- Upper body of an outdoor robot, welded rain-tight to a 3 mm belly strip, 373.6 wide. 25 yearly. Carries 1,000 N.
- x from drive axle towards tail, z from ground, y from middle (mm).
- Belly outside, x/z: -554/235, -415/235, -282/102, 74/102, 126.6/132.6.
- Also welded to the side walls: two 3 mm cross ribs between them, x-57 and x60, z105–150; a chain pocket under each, x±67, y152–190, top z102, where the belly's edge is cut away over x±50.
- Each side: bearing pilot 53.7 at 0/150, M8 ±38; motor M8 -225/245, -225/131, -162/131; rotating hub ø36 at -162/187, M5 studs 0/120/240° on ø57; idler M8 sliding -83/207.4–230.4; M5 -90.7/259.9, -90.7/275.9; lug M6 -540.5/260, -517/260, -523/285, 72.5/260, 96/260, 78.5/285.
- Roof: lid studs M6 432×288 about x-175, batteries enter between; aerial ø5 x60.5; seven M4, pitch 49, x71.
- Rear: five M4, pitch 71, z149.
- Covers (screws; window): roof x-474, M5 0,±120×±49, ±137×0; 250×78. Front z270, rear z200, M4 0,±144×±20.5; 268×26. Sides -262/254, M4 ±20.5×±36; 30×58. Tail slope 129/246–91/305, 35.5 up: y-55, M4 ±89×±20.5; 160×39; y107, M4 0,±36×±20.5; 68×28.

The body must keep rain out, so I want few seams. Roof, both sides, nose and tail are one laser-cut sheet, folded down from the roof. Only the upright corners and the joints to the belly, the cross ribs and the chain pockets are left to weld.

5052-H32 folds and welds well. At 3 mm it holds pressed-in nuts up to M8, which give strong threads for screws from outside. Their holes are 5.4, 6.4, 8.7 and 10.5 mm for M4 to M8. All folds have an inside radius of 4 mm.

The side walls stop one sheet thickness short of nose and tail, and the end faces stop 0.2 mm short of the walls. That leaves an open corner for the weld.

The roof opening is 426 x 276 mm with 25 mm corners. It lies inside the stud pattern and leaves a rim for the lid's seal. The idler gets a 9 mm slot with 23 mm of travel, and the bearing pilot a 54.2 mm hole, which leaves it 0.5 mm of play.

The part in CadQuery (millimetres):

```python
"""Tub shell. Roof with both side walls, the nose face and the tail folded down from it."""

from math import atan2, cos, degrees, pi, radians, sin, tan
import cadquery as cq

SIDES = (-1, 1)
CLEAR = {3: 3.4, 4: 4.5, 5: 5.5, 6: 6.6, 8: 9, 10: 11}
CLINCH_HOLE = {4: 5.4, 5: 6.4, 6: 8.7, 8: 10.5}
WALL, BEND = 3, 4  # sheet and inside radius
SEAM = 0.2
NOSE, TAIL, HALF = -557, 129, 190
TOP, CHIN, FLOOR = 305, 235, 102
CHIN_END = -415
FLOOR_START, FLOOR_END = CHIN_END + CHIN - FLOOR, 74
HEEL, KNEE, ROOF_END = 134, 246, 91
INNER = HALF - WALL
HEEL_RAKE = atan2(HEEL - FLOOR, TAIL - FLOOR_END)
ROOF_LINE = [(TAIL, HEEL), (TAIL, KNEE), (ROOF_END, TOP), (NOSE, TOP), (NOSE, CHIN)]
TAIL_RAKE = atan2(TOP - KNEE, TAIL - ROOF_END)
SETBACK = (BEND + WALL) * tan(TAIL_RAKE / 2)
TAIL_START = (ROOF_END + SETBACK * cos(TAIL_RAKE), TOP - SETBACK * sin(TAIL_RAKE))
DECK_X = -175
DECK_STUDS = [(i * 216, j * 144) for i in SIDES for j in SIDES]
OPENING_L, OPENING_W, OPENING_R = 426, 276, 25
DECK_STUD_M = 6
RING_STUD_M = 5
COVER_H, COVER_ROW = 53, 20.5


def grid(us, vs):
    return [(u, v) for u in us for v in vs]


NOSE_COVER = dict(size=(288, 116), r=15, m=5, screws=grid((-120, 0, 120), (-49, 49)) + grid((-137, 137), (0,)), window=(250, 78))
END_COVER = dict(size=(300, COVER_H), r=3, m=4, screws=grid((-144, 0, 144), (-COVER_ROW, COVER_ROW)), window=(268, 26))
SIDE_COVER = dict(size=(COVER_H, 84), r=3, m=4, screws=grid((-COVER_ROW, COVER_ROW), (-36, 36)), window=(30, 58))
TAIL_COVER = dict(size=(190, COVER_H), r=3, m=4, screws=grid((-89, 89), (-COVER_ROW, COVER_ROW)), window=(160, 39))
PANEL = dict(size=(85, COVER_H), r=4, m=4, screws=grid((-36, 0, 36), (-COVER_ROW, COVER_ROW)), window=(68, 28))
WINDOW_R = 4


def on_tail(y, up=35.5):
    """A place on the upper tail slope, so far up from the knee."""
    return cq.Plane((TAIL - up * cos(TAIL_RAKE), y, KNEE + up * sin(TAIL_RAKE)), (0, 1, 0), (sin(TAIL_RAKE), 0, cos(TAIL_RAKE)))


def side(s, x, y, z):
    """A place on the left (-1) or right (1) whose z points outward."""
    return cq.Plane((x, s * y, z), (1, 0, 0), (0, s, 0))


def level(x, y, z):
    return cq.Plane((x, y, z), (1, 0, 0), (0, 0, 1))


def across(x, z, way):
    return cq.Plane((x, 0, z), (0, 1, 0), way)


NOSE_FACE = across(-474, TOP, (0, 0, 1))
FRONT_FACE = across(NOSE, (TOP + CHIN) / 2, (-1, 0, 0))
REAR_FACE = across(TAIL, 200, (1, 0, 0))
SIDE_FACES = [side(s, -262, HALF, 254) for s in SIDES]
TAIL_FACE, PANEL_FACE = on_tail(-55), on_tail(107)
COVERS = [(NOSE_FACE, NOSE_COVER), (FRONT_FACE, END_COVER), (REAR_FACE, END_COVER), *((f, SIDE_COVER) for f in SIDE_FACES), (TAIL_FACE, TAIL_COVER), (PANEL_FACE, PANEL)]
STRIP_FACE = across(71, TOP, (0, 0, 1))
STRIP_SCREWS = [(49 * k, 0) for k in range(-3, 4)]
AERIAL_X = 60.5
AERIAL_HOLE = 5
BUMPER_FACE = across(TAIL, 149, (1, 0, 0))
BUMPER_SCREWS = [(71 * k, 0) for k in range(-2, 3)]
LUG_SCREWS = [(45.5, -1), (28, -26), (51.5, -26)]  # from the eye
LUG_Z, LUG_EYES = 286, [(-568.5, 1), (124, -1)]  # x of the eye, and the way to the screws
AXLE_Z = 150
FLANGE_BOLT = 38
FLANGE_HOLE = 54.2
OUTPUT, IDLER = (-162, 187), (-83, 223.4)
IDLER_UP, IDLER_DOWN = 7, 16  # travel in the slot: 2 mm of slack to join the chain, 9.5 mm (1.7 per cent) of wear
CAM_LOW = 29
CAM_HIGH = 50
CAM_FROM = 50
CAM_SWEEP = 330
CAM_PIN_ANGLE, CAM_PIN_D = 98, 8.5
MOTOR_BOLTS = [(-225, 245), (-225, 131), (OUTPUT[0], 131)]
RING_PCD = 57
RING_HOLE = 42


def polar(r, angle, about=(0, 0)):
    return about[0] + r * cos(radians(angle)), about[1] + r * sin(radians(angle))


def shifted(points, by):
    return [(u + by[0], v + by[1]) for u, v in points]


def cam_radius(angle):
    return CAM_LOW + (CAM_HIGH - CAM_LOW) * ((CAM_FROM - angle) % 360) / CAM_SWEEP


CAM_RISE = degrees(atan2((CAM_HIGH - CAM_LOW) / radians(CAM_SWEEP), cam_radius(CAM_PIN_ANGLE)))
CAM_PIN = polar(CAM_PIN_D / 2, CAM_PIN_ANGLE + CAM_RISE, polar(cam_radius(CAM_PIN_ANGLE), CAM_PIN_ANGLE, IDLER))
CAM_PIN_SEATS = [CAM_PIN, (CAM_PIN[0], CAM_PIN[1] - IDLER_DOWN)]  # the pin moves to the lower one when the cam has run out
RING_STUDS = [polar(RING_PCD / 2, a) for a in (0, 120, 240)]
FLANGE_BOLTS = grid((-FLANGE_BOLT, FLANGE_BOLT), (0,))
LUG_BOLTS = [(x + way * u, LUG_Z + v) for x, way in LUG_EYES for u, v in LUG_SCREWS]


def rounded(corners):
    """A polygon through corners (u, v, radius)."""
    face = cq.Sketch().polygon([c[:2] for c in corners + corners[:1]])
    for u, v, r in corners:
        if r:
            face = face.reset().vertices(cq.selectors.NearestToPointSelector((u, v, 0))).fillet(r)
    return face.reset()


def folded(line, t, r):
    """The section of a bent sheet, t thick, that lies left of the line; r is the inside radius."""
    heads = [atan2(b[1] - a[1], b[0] - a[0]) for a, b in zip(line, line[1:])]
    near, far = [], []
    for point, onto, off in zip(line, heads[:1] + heads, heads + heads[-1:]):
        turn = (off - onto + pi) % (2 * pi) - pi
        radii = (0, 0) if abs(turn) < 1e-6 else (r + t, r) if turn > 0 else (r, r + t)
        near.append((*point, radii[0]))
        far.append((*polar(t / cos(turn / 2), degrees(onto + turn / 2) + 90, point), radii[1]))
    return rounded(near + far[::-1])


def oblong(length, width, r):
    return cq.Sketch().rect(length, width).vertices().fillet(r).reset()


def cutouts(plane, *holes, window=None):
    """What is cut out of a tub wall, one thickness deep from the plane against its normal: holes (diameter, places) and a window."""
    cut = cq.Workplane(plane)
    if window:
        cut = cut.placeSketch(oblong(*window, WINDOW_R)).extrude(-WALL)
    for d, places in holes:
        cut = cut.pushPoints(places).circle(d / 2).extrude(-WALL)
    return cut


def under(plane, cover):
    return cutouts(plane, (CLINCH_HOLE[cover["m"]], cover["screws"]), window=cover["window"])


def side_wall():
    """Ends one thickness short of nose and tail, which leaves open corners for the welds."""
    outer, rear = BEND + WALL, TAIL - WALL
    return rounded([(NOSE + WALL, TOP - outer, 0), (NOSE + WALL, CHIN, 0), (CHIN_END, CHIN, BEND), (FLOOR_START, FLOOR, outer), (FLOOR_END, FLOOR, outer),
                    (rear, HEEL - WALL * tan(HEEL_RAKE), 0), (rear, KNEE - WALL * tan(pi / 4 - TAIL_RAKE / 2), BEND),
                    (ROOF_END + outer / tan(TAIL_RAKE) - WALL / sin(TAIL_RAKE), TOP - outer, 0)])


def profile(sketch, y, width):
    """A section in x and z, extruded from y towards the left."""
    return cq.Workplane("XZ", origin=(0, y, 0)).placeSketch(sketch).extrude(width)


END_FLANGES = [[*ROOF_LINE[:2], TAIL_START], [(NOSE, TOP - BEND - WALL), (NOSE, CHIN)]]

outer = BEND + WALL
shell = profile(folded(ROOF_LINE, WALL, BEND), HALF - outer, 2 * (HALF - outer))
for flange in END_FLANGES:
    shell = shell.union(profile(folded(flange, WALL, BEND), INNER - SEAM, 2 * (INNER - SEAM)))
arch = [(HALF, TOP - outer - 1), (HALF, TOP), (-HALF, TOP), (-HALF, TOP - outer - 1)]
shell = shell.union(
    cq.Workplane("YZ", origin=(NOSE + outer, 0, 0))
    .placeSketch(folded(arch, WALL, BEND))
    .extrude(ROOF_END - SETBACK - NOSE - outer)
)
for y in (HALF, -INNER):
    shell = shell.union(profile(side_wall(), y, WALL))

shell = (
    shell.cut(cq.Workplane(level(DECK_X, 0, TOP)).placeSketch(oblong(OPENING_L, OPENING_W, OPENING_R)).extrude(-WALL))
    .cut(cutouts(level(DECK_X, 0, TOP), (DECK_STUD_M, DECK_STUDS)))
    .cut(cutouts(level(AERIAL_X, 0, TOP), (AERIAL_HOLE, [(0, 0)])))
    .cut(cutouts(STRIP_FACE, (CLINCH_HOLE[4], STRIP_SCREWS)))
    .cut(cutouts(BUMPER_FACE, (CLINCH_HOLE[4], BUMPER_SCREWS)))
)
for plane, cover in COVERS:
    shell = shell.cut(under(plane, cover))
for y in (-HALF, INNER):
    wall = cq.Plane((0, y, 0), (1, 0, 0), (0, -1, 0))
    shell = shell.cut(cutouts(wall, (FLANGE_HOLE, [(0, AXLE_Z)]), (CLINCH_HOLE[8], shifted(FLANGE_BOLTS, (0, AXLE_Z))), (CLEAR[8], MOTOR_BOLTS), (RING_HOLE, [OUTPUT]),
                              (RING_STUD_M, shifted(RING_STUDS, OUTPUT)), (CLINCH_HOLE[5], CAM_PIN_SEATS), (CLINCH_HOLE[6], LUG_BOLTS)))
    shell = shell.cut(
        cq.Workplane(wall)
        .pushPoints([(IDLER[0], IDLER[1] + (IDLER_UP - IDLER_DOWN) / 2)])
        .slot2D(IDLER_UP + IDLER_DOWN + CLEAR[8], CLEAR[8], 90)
        .extrude(-WALL)
    )

result = shell
```
